- Joins a steel rod to the thigh cuff of a walking exoskeleton and sets the leg's length.
- Datum: the sleeve's foot, heights upward along the rod.
- Rod: 5.5 mm diameter, entering from above; its tip must be able to stand anywhere from 41 to 91 mm, and the wearer should see where it is.
- Locking collar, turned by hand: M12 × 1.5 inside, from 104 to 111.5 when tight. Above that its cone narrows from 8.6 mm across at 114.2 to 7.3 at 119.5.
- Cuff: two straps, 20 mm wide and 2 thick, their middles 20 mm up. Each turns round an edge about 27 mm to the side of the rod and must unhook without tools.
- The thigh lies behind, 35 to 55 cm round.
- Load: 50 N along the rod when locked, 10 N from the straps at each stride. Sweat.
- 20,000 a year. The moulds cannot form threads.

Everything but the thread and the exact bore can come from one mould, so tube, lock and thigh plate are one piece in glass-filled nylon.

The top is slit into four jaws, 13 mm long, with a taper that matches the collar's cone. Holding 50 N at a friction of 0.2 takes 250 N of squeeze, which the shallow taper gives for about 80 N of thrust. The thread is chased afterwards.

The rod needs a straight bore of 5.6 mm, but a core that long needs draft. So the mould leaves the tube undersize and a drill sizes it from the jaws down to 41 mm, where the rod stops. With the tip at 91 mm, 27 mm of rod is still held. Of five 2 mm holes at 15 mm pitch, the upper four show its depth; the lowest, at 38 mm, lies below the rod's stop and always stays empty, so it should be left out.

The plate is 70 mm wide, 4 thick and curved to the thigh, R48 in front and R44 behind. Its two open hooks leave 22 mm of height for the 20 mm straps.

CAD program (CadQuery, mm):

```python
"""Sleeve."""

import math
import cadquery as cq

RIB_DRAFT = 0.6
LEAD_IN = 0.4
LENGTH_TRAVEL = 25  # each way
ROD_D = 5.5
ROD_TIP_Z = 66
SLEEVE_PROFILE = [(4, 0), (4.8, 1), (5.8, 47), (5.4, 100)]  # radius, height
SLEEVE_BORE, CORE_TIP_D, SLEEVE_BLEND = ROD_D + 0.1, 4.2, 6
THREAD_D = 12
THREAD_Z = 101.5
THREAD_L = 8.5
COLLET_D, COLLET_TOP_Z, COLLET_SLIT, COLLET_L = (9.7, 7.7), 118, 1.2, 13
JAW_D, JAW_OPEN_D, JAW_L = ROD_D - 0.08, SLEEVE_BORE + 0.05, 5  # closed on the rod by the collar, and as moulded
SIGHT_HOLE_D, SIGHT_HOLE_Z, SIGHT_HOLE_PITCH, SIGHT_HOLES = 2, 38, 15, 5
THIGH_PLATE_R, THIGH_PLATE_T, THIGH_PLATE_Y = 48, 4, -1.9
THIGH_PLATE_EDGE = [(24, 0.8, 25), (35, 5, 5), (35, 36.5, 7), (20, 36.5, 2.4), (20, 30.5, 2.4), (27.5, 30.5, 1.5), (27.5, 8.5, 4), (17.5, 8.5, 4), (17.5, 34, 5), (3, 50, 1)]


def tan(degrees):
    return math.tan(math.radians(degrees))


def polar(length, degrees):
    angle = math.radians(degrees)
    return cq.Vector(length * math.cos(angle), length * math.sin(angle))


def outline(corners, y):
    """The upright wire at y through corners (x, z, radius)."""
    points = [cq.Vector(x, z) for x, z, _ in corners]
    wire = cq.Workplane("XZ", origin=(0, y, 0))
    for k, (point, corner) in enumerate(zip(points, corners)):
        radius = corner[2]
        back = (points[k - 1] - point).normalized()
        ahead = (points[(k + 1) % len(points)] - point).normalized()
        half = back.getAngle(ahead) / 2
        start = point + back * (radius / math.tan(half))
        middle = point + (back + ahead).normalized() * (radius / math.sin(half) - radius)
        end = point + ahead * (radius / math.tan(half))
        wire = wire.lineTo(start.x, start.y) if k else wire.moveTo(start.x, start.y)
        wire = wire.threePointArc((middle.x, middle.y), (end.x, end.y))
    return wire.close().val()


def inset(corners, by):
    """The corners of a counterclockwise outline whose sides lie so much further in."""
    inner = []
    for k, (x, y, radius) in enumerate(corners):
        before, after = corners[k - 1], corners[(k + 1) % len(corners)]
        a = polar(1, math.degrees(math.atan2(y - before[1], x - before[0])) + 90)
        b = polar(1, math.degrees(math.atan2(after[1] - y, after[0] - x)) + 90)
        shift = (a + b) * (by / (1 + a.dot(b)))
        inner.append((x + shift.x, y + shift.y, radius))
    return inner


def drafted(corners, start, end, draft=RIB_DRAFT):
    """A prism along y that has these corners at the start and narrows toward the end."""
    narrow = inset(corners, abs(end - start) * tan(draft))
    return cq.Workplane(obj=cq.Solid.makeLoft([outline(corners, start), outline(narrow, end)], True))


def turned(points):
    """The solid of revolution about z with this profile (radius, height)."""
    return cq.Workplane("XZ").polyline(points).close().revolve(360, (0, 0, 0), (0, 1, 0))


COLLET_Z = THREAD_Z + THREAD_L
SLIT_Z = COLLET_TOP_Z - COLLET_L
BORE_END_Z = ROD_TIP_Z - LENGTH_TRAVEL + 0.05  # the rod stops on the drill's cone
CORE_MEET_Z = SIGHT_HOLE_Z + 1.5 * SIGHT_HOLE_PITCH  # the mould's two cores meet here


def behind_thigh_plate(depth):
    """All that lies so deep or deeper behind the thigh plate's front face."""
    return (
        cq.Workplane("XY", origin=(0, THIGH_PLATE_Y + THIGH_PLATE_R, -COLLET_TOP_Z))
        .circle(THIGH_PLATE_R - depth)
        .extrude(3 * COLLET_TOP_Z)
    )


def blend_section(r, z):
    """The coves in which the tube runs into the front of the plate."""
    tube, x = polar(r - 0.05, -52), r + SLEEVE_BLEND
    plate = cq.Vector(x, THIGH_PLATE_Y + THIGH_PLATE_R - math.sqrt(THIGH_PLATE_R**2 - x**2) + 0.05)
    middle = (tube + plate) * 0.5 + cq.Vector(-0.1, 0.45)
    return (
        cq.Workplane("XY", origin=(0, 0, z))
        .moveTo(tube.x, tube.y)
        .threePointArc((middle.x, middle.y), (plate.x, plate.y))
        .lineTo(plate.x, plate.y + 1)
        .lineTo(-plate.x, plate.y + 1)
        .lineTo(-plate.x, plate.y)
        .threePointArc((-middle.x, middle.y), (-tube.x, tube.y))
        .close()
        .val()
    )


def sleeve_blank():
    """Tube, thread, collet and thigh plate, before the bore."""
    corners = THIGH_PLATE_EDGE + [(-x, z, r) for x, z, r in THIGH_PLATE_EDGE[::-1]]
    blend = cq.Solid.makeLoft([blend_section(*row) for row in SLEEVE_PROFILE[1:3]], True)
    plate = (
        behind_thigh_plate(0)
        .union(cq.Workplane(obj=blend))
        .cut(behind_thigh_plate(THIGH_PLATE_T))
        .intersect(drafted(corners, -5, 25))
    )
    tube = turned([(0, 0), *SLEEVE_PROFILE, (THREAD_D / 2, THREAD_Z), (THREAD_D / 2, COLLET_Z - 0.6), (THREAD_D / 2 - 0.6, COLLET_Z),
                   (COLLET_D[0] / 2, COLLET_Z), (COLLET_D[1] / 2, COLLET_TOP_Z), (0, COLLET_TOP_Z)])
    sight_holes = (
        cq.Workplane("XZ")
        .pushPoints([(0, SIGHT_HOLE_Z + k * SIGHT_HOLE_PITCH) for k in range(SIGHT_HOLES)])
        .circle(SIGHT_HOLE_D / 2)
        .extrude(THREAD_D)
    )
    return tube.union(plate).cut(sight_holes)


def collet_room(jaw_d, beyond=1):
    """The bore of the jaws with its lead-in, and the slits between them."""
    root, jaw, top = JAW_OPEN_D / 2, jaw_d / 2, COLLET_TOP_Z + beyond
    bore = turned([(0, SLIT_Z - 1), (root - 0.4, SLIT_Z - 1), (root, SLIT_Z - 0.3), (jaw, COLLET_TOP_Z - JAW_L), (jaw, COLLET_TOP_Z - LEAD_IN),
                   (JAW_D / 2 + LEAD_IN, COLLET_TOP_Z), (JAW_D / 2 + LEAD_IN, top), (0, top)])
    slit = (
        cq.Workplane("XY", origin=(0, 0, SLIT_Z))
        .rect(COLLET_SLIT, THREAD_D + 1)
        .extrude(top - SLIT_Z, taper=-RIB_DRAFT)
    )
    return bore.union(slit).union(slit.rotate((0, 0, 0), (0, 0, 1), 90))


def make_sleeve():
    core_r = CORE_TIP_D / 2
    core = turned([(0, 0), (core_r + CORE_MEET_Z * tan(RIB_DRAFT), 0), (core_r, CORE_MEET_Z), (0, CORE_MEET_Z)])
    # drilled below the jaws, as a core so long would need draft
    drill = turned([(0, BORE_END_Z - 0.3 * SLEEVE_BORE), (SLEEVE_BORE / 2, BORE_END_Z), (SLEEVE_BORE / 2, SLIT_Z), (0, SLIT_Z)])
    return sleeve_blank().cut(collet_room(JAW_D)).cut(core).cut(drill)


result = make_sleeve()
```
